- Carries a robot's control computer on the side of its stand's column.
- Datum: the column's flat face, its centre line, and the computer's underside.
- The computer is 100 mm deep, 370 long and 316 high, and weighs about 10 kg. It stands 20 mm off the column and runs from 205 mm on one side of the centre line to 165 on the other.
- Column: M6 threads 41 mm each side of the centre line, 90 and 194 mm up.
- Computer's floor: two holes for 4.2 mm tapping screws, 70 mm out from the column, at -180 and +140 mm along it.
- Two posts higher up hold the computer upright. To hook on, it comes down from above while 3.8 mm further out.
- Sockets on its end begin 23 mm above the underside.
- Rolled over workshop floors; 120 a year.

The weight hangs on the column and the posts stop the tilt, so one folded sheet will do: 2 mm DC01, laser-cut, with three lips and an ear bent up, then powder coated.

The ear is 110 mm wide and 212 high, which takes in all four column screws. If the posts carried nothing, 98 N at 66 mm would bend the ear's root by 6,470 / 73 = 89 MPa, which soft steel bears at rest.

Lips 21 mm high, measured over the sheet, stiffen the floor and keep the computer from sliding off. They end 19 mm above its underside, below the sockets. The end lips leave 2 mm each. The outer lip leaves 4.5 mm, because the computer has to move out by 3.8 mm to pass the post heads. Two 4.5 mm holes in the floor let the tapping screws in from below.

The part in CadQuery (millimetres):

```python
"""Computer tray. The origin is on the column's axis, 63.5 behind its flat face and 286 below the computer's underside; x runs out from the column, z up."""

import math
import cadquery as cq

UP = (0, 0, 1)
RIGHT = (1, 0, 0)
LEFT = (-1, 0, 0)
BACK = (0, 1, 0)
FRONT = (0, -1, 0)
CLEAR = {2.5: 2.9, 3: 3.4, 4: 4.5, 5: 5.5, 6: 6.6, 8: 9, 10: 11}
COLUMN_W = 127
COLUMN_HOLE_GAP, COLUMN_HOLE_PITCH, COLUMN_HOLE_Z = 82, 104, 272
CASE_GAP = 20  # between the column and the computer
CASE_X = (COLUMN_W / 2 + CASE_GAP, COLUMN_W / 2 + CASE_GAP + 100)
CASE_Y = (-205, 165)
CASE_Z = (286, 602)
TRAY_X, TRAY_Y, TRAY_T, TRAY_LIP = (76, 190), (-209, 169), 2, 21


def block(x, y, z):
    """A box between the limits x, y and z."""
    return cq.Workplane("XY", origin=(x[0], y[0], z[0])).box(x[1] - x[0], y[1] - y[0], z[1] - z[0], centered=False)


def both(size):
    return (-size / 2, size / 2)


def flange(corner, outward, along, width, rise, t):
    """A bend and its flat, from the edge of a sheet that ends at corner (on its outer face). The flat is rise - 2 t long."""
    normal = cq.Vector(outward).cross(cq.Vector(UP))
    s = math.sqrt(0.5)
    return (
        cq.Workplane(cq.Plane(corner, outward, normal))
        .moveTo(0, 0)
        .threePointArc((2 * t * s, 2 * t * (1 - s)), (2 * t, 2 * t))
        .lineTo(2 * t, rise)
        .lineTo(t, rise)
        .lineTo(t, 2 * t)
        .threePointArc((t * s, 2 * t - t * s), (0, t))
        .close()
        .extrude(width * normal.dot(cq.Vector(along)))
    )


TRAY_Z, TRAY_EAR = CASE_Z[0] - TRAY_T, (110, 212)  # the ear that is screwed to the column: width, height
TRAY_SCREWS = [(y, COLUMN_HOLE_Z + k * COLUMN_HOLE_PITCH) for y in both(COLUMN_HOLE_GAP) for k in (1, 2)]
CASE_MID = sum(CASE_X) / 2
CASE_FEET = [(CASE_MID, y) for y in (CASE_Y[0] + 25, CASE_Y[1] - 25)]

t, (x0, x1), (y0, y1), ear = TRAY_T, TRAY_X, TRAY_Y, COLUMN_W / 2 + 2 * TRAY_T
screw_holes = cq.Workplane("YZ", origin=(ear, 0, 0)).pushPoints(TRAY_SCREWS).circle(CLEAR[6] / 2).extrude(-10)
foot_holes = cq.Workplane("XY", origin=(0, 0, TRAY_Z)).pushPoints(CASE_FEET).circle(4.5 / 2).extrude(t)

tray = (
    block((x0, x1 - 2 * t), (y0 + 2 * t, y1 - 2 * t), (TRAY_Z, TRAY_Z + t))
    .union(block((ear, x0), both(TRAY_EAR[0]), (TRAY_Z, TRAY_Z + t)))
    .union(flange((x0, y0 + 2 * t, TRAY_Z), FRONT, RIGHT, x1 - x0 - 2 * t - 0.5, TRAY_LIP, t))
    .union(flange((x0, y1 - 2 * t, TRAY_Z), BACK, RIGHT, x1 - x0 - 2 * t - 0.5, TRAY_LIP, t))
    .union(flange((x1 - 2 * t, y0 + 2 * t + 0.5, TRAY_Z), RIGHT, BACK, y1 - y0 - 4 * t - 1, TRAY_LIP, t))
    .union(flange((ear, -TRAY_EAR[0] / 2, TRAY_Z), LEFT, BACK, *TRAY_EAR, t))
    .cut(screw_holes)
    .cut(foot_holes)
)

result = tray
```
